A cleaning robot needs a tank for at least 18 litres of disinfectant solution. Datum: shelf top, centre line, and the rear posts' front faces; lengths run forward.

- Shelf: 323 wide between its sides.
- The dirty-water tank, with 18 kg of water, sits on this one from the left side to 59 right (69 right at its top), 150 up at the rear. Its base rises 1° forward and 3° away from a keel with a level floor and sides at about 45°, 110 wide, 13 deep at the rear, centred 28 left.
- An upright 40 mm pipe stands 108 left, 384 forward.
- Front right: a post's rear face, 454 forward. Before it a stop on the shelf, 100 wide and 24 high, runs 20° askew with its right end forward; the middle of its rear face is 89 right, 423 forward.
- Rear: two weld-in sockets, 33 body and 43 flange, 27 up, at 52 and 100 right. Flanges need an upright flat.
- Filler: 44 hole, 108 right, 332 forward, 427 up.
- Overflow: 26 hole, right side, 132 forward, 398 up.
- Level switch: 26 hole, front, 20 right, 40 up.
- 300 a year.

The other tank takes the upper left, so this one becomes an L: a low body across the shelf and a tower on the right that carries filler and overflow. At 300 a year a blow mould is hard to repay, and a welded box has seams to leak. I mould it rotationally in HDPE, which resists the solution, with 6 mm walls.

When the tank is full, water in the tower stands about 250 mm above the seat and pushes it up with 2.4 kPa. Over a 222 mm span that is about 2 MPa in the wall, well within HDPE.

The seat copies the other tank's slopes, and its trough locates the keel. The front wall runs 20° askew, so it passes the upright pipe with 12 mm to spare and still uses the room on the right. Walls have 2° of draft and corner radii of 12 and 16 mm. Because a drafted wall won't seat a flange, the rear foot has an upright moulded flat for the sockets. All holes are drilled afterwards. The two socket holes are 33.5 mm, because a 33 mm hole would leave the 33 mm bodies no play to go in and turn while they are spin-welded.

The part in build123d (millimetres):

```python
"""Clean tank. x runs to the right, y to the rear, z up. The shelf's top is at z = 468, and the rear posts' front faces are at y = 302."""

import math
from functools import cache
from build123d import *

NECK_D = 38
SHELF_Z = 468
TANK_WALL, TANK_HALF, TANK_BACK, TANK_SEAT, TANK_TOP, TANK_DRAFT = 6, 160, 300, 618, 895, 2
CLEAN_FRONT = -87
CLEAN_SKEW = 20
RECOVERY_FRONT = -145
TOWER_X = 62
TANK_FALL, TANK_DISH, TROUGH_X, TROUGH = 1, 3, -28, (56, 14)  # slopes in degrees; half width, and depth at the drain
FILLER_AT = (108, -30)
OVERFLOW_AT = (170, 866)
OUTLET_X = 100
SOCKET = (33, 16)
SOCKET_PLAY = 0.5  # the socket's body turns in its hole while it is spin-welded
CLEAN_LAND, RECOVERY_LAND, PORT_RISE = TANK_BACK - 3, TANK_BACK - 13, 27  # y of the moulded flats for the sockets, and the ports' height over each tank's base
CLEAN_FLOAT_AT, RECOVERY_FLOAT_AT, FITTING_D, GROMMET_T = (20, 508), (20, 810), 20, 3
INLET_Z = 858
DRAIN_X = 52
DRAIN_D = 30
HANDS = (-1, 1)
UP = (0, 0, 1)
REAR = (0, 1, 0)
CUT = Mode.SUBTRACT
ON_BASE = (Align.CENTER, Align.CENTER, Align.MIN)


def front_plane(y):
    """Sketch plane across the robot: x and z as they are, extrusions run forward."""
    return Plane.XZ.offset(-y)


def rod(d, start, end, mode=Mode.ADD):
    """A cylinder from one point to another."""
    way = Vector(end) - Vector(start)
    with Locations(Plane(start, z_dir=way)):
        Cylinder(d / 2, way.length, align=ON_BASE, mode=mode)


LEAN = math.tan(math.radians(TANK_DRAFT))
TANK_R, TANK_END_R = 16, 12


def tank_body(profile, wall, land, inset):
    """Between two drafted end walls; profile gives the section across the robot at each y. land: y and top of the upright flat at the rear wall's foot."""
    with BuildPart(mode=Mode.PRIVATE) as body:
        for y in (RECOVERY_FRONT - 30, TANK_BACK + 30):
            with BuildSketch(front_plane(y)) as section:
                Polygon(*profile(y), align=None)
                fillet(section.vertices(), TANK_R)
                if inset:
                    offset(amount=-inset)
        loft(ruled=True)
        for side in HANDS:
            split(bisect_by=wall(side).offset(-inset), keep=Keep.BOTTOM)
        fillet([e for k in (0, -1) for e in body.faces().sort_by(Axis.Y)[k].edges()], TANK_END_R - inset)
        y, top = land[0] - inset, land[1] + inset * math.tan(math.pi / 12)
        with BuildSketch(Plane.YZ):
            Polygon((y, 0), (y + 30, 0), (y + 30, top + 30 / math.tan(math.pi / 6)), (y, top), align=None)
        extrude(amount=2 * TANK_HALF, both=True, mode=CUT)
    return body.part


def seat_height(x, y):
    """Where one tank sits on the other: it falls to the trough, and with it to the rear."""
    return TANK_SEAT + (abs(x - TROUGH_X) - TROUGH[0]) * math.tan(math.radians(TANK_DISH)) + (TANK_BACK - y) * math.tan(math.radians(TANK_FALL))


def trough(y, play=0):
    """From left to right. It takes the dirty-water tank's keel, and its floor is level like the keel's."""
    rim, low = TROUGH[0], TANK_SEAT - TROUGH[1]
    high = seat_height(TROUGH_X + rim, y)
    floor = rim - (high - low)
    return [(TROUGH_X + x, z) for x, z in ((play - rim, high), (play - floor, low + play), (floor - play, low + play), (rim - play, high))]


def seat_corner(y, x, z, lean):
    """Where a side wall through x and z meets the seat."""
    foot = x
    for _ in range(3):
        foot = x + lean * (seat_height(foot, y) - z)
    return foot, seat_height(foot, y)


def clean_wall(side):
    """z points out. The front wall runs askew, past the standpipe."""
    out = Vector(0, side, LEAN).rotate(Axis.Z, -CLEAN_SKEW * (side < 0))
    return Plane((0, TANK_BACK if side > 0 else CLEAN_FRONT, SHELF_Z), z_dir=out)


def recovery_wall(side):
    return Plane((0, TANK_BACK if side > 0 else RECOVERY_FRONT, TANK_TOP), z_dir=(0, side, -LEAN))


@cache
def clean_body(inset=0.0):
    """An L in section: the seat for the recovery tank, and the filler tower beside it."""

    def profile(y):
        tower = [(TANK_HALF - LEAN * (TANK_TOP - SHELF_Z), TANK_TOP), (TOWER_X + LEAN * (TANK_TOP - TANK_SEAT), TANK_TOP), seat_corner(y, TOWER_X, TANK_SEAT, LEAN)]
        return [(-TANK_HALF, SHELF_Z), (TANK_HALF, SHELF_Z), *tower, *trough(y)[::-1], seat_corner(y, -TANK_HALF, SHELF_Z, LEAN)]

    return tank_body(profile, clean_wall, (CLEAN_LAND, TANK_SEAT), inset)


def tank_ports():
    """x, z and outside diameter of the clean drain, the dirty drain, the suction inlet and the strainer. The sockets lie as low as their flanges find a flat."""
    return [(DRAIN_X, SHELF_Z + PORT_RISE, DRAIN_D), (-DRAIN_X, TANK_SEAT - TROUGH[1] + 1 + PORT_RISE, DRAIN_D), (0, INLET_Z, NECK_D), (OUTLET_X, SHELF_Z + PORT_RISE, FITTING_D)]


def wall_plane(wall, side, x, z):
    """On a tank's end wall, z pointing out."""
    plane = wall(side)
    return Plane(plane.intersect(Axis((x, 0, z), REAR)), z_dir=plane.z_dir)


def port_points():
    """Where each port meets its tank: the sockets on the lands, the inlet on the wall."""
    inlet = wall_plane(recovery_wall, 1, 0, INLET_Z).origin.Y
    return [(x, y, z) for y, (x, z, _) in zip((CLEAN_LAND, RECOVERY_LAND, inlet, CLEAN_LAND), tank_ports())]


def float_planes():
    return [wall_plane(clean_wall, -1, *CLEAN_FLOAT_AT), wall_plane(recovery_wall, -1, *RECOVERY_FLOAT_AT)]


def overflow_plane():
    y, z = OVERFLOW_AT
    return Plane((TANK_HALF - LEAN * (z - SHELF_Z), y, z), (LEAN, 0, -1), (1, 0, LEAN))


def fitting_hole(plane):
    return plane.origin, plane.z_dir, FITTING_D + 2 * GROMMET_T


def clean_tank_holes():
    """Mouth, way out and diameter."""
    ports = [(point, REAR, SOCKET[0] + SOCKET_PLAY) for point in port_points()[::3]]
    return [((*FILLER_AT, TANK_TOP), UP, NECK_D + 2 * GROMMET_T), *ports, *map(fitting_hole, (overflow_plane(), float_planes()[0]))]


with BuildPart() as tank:
    add(clean_body())
    add(clean_body(TANK_WALL), mode=CUT)
    for at, out, d in clean_tank_holes():
        rod(d, Vector(at) + Vector(out) * 3, Vector(at) - Vector(out) * TANK_END_R, CUT)

result = tank.part
```
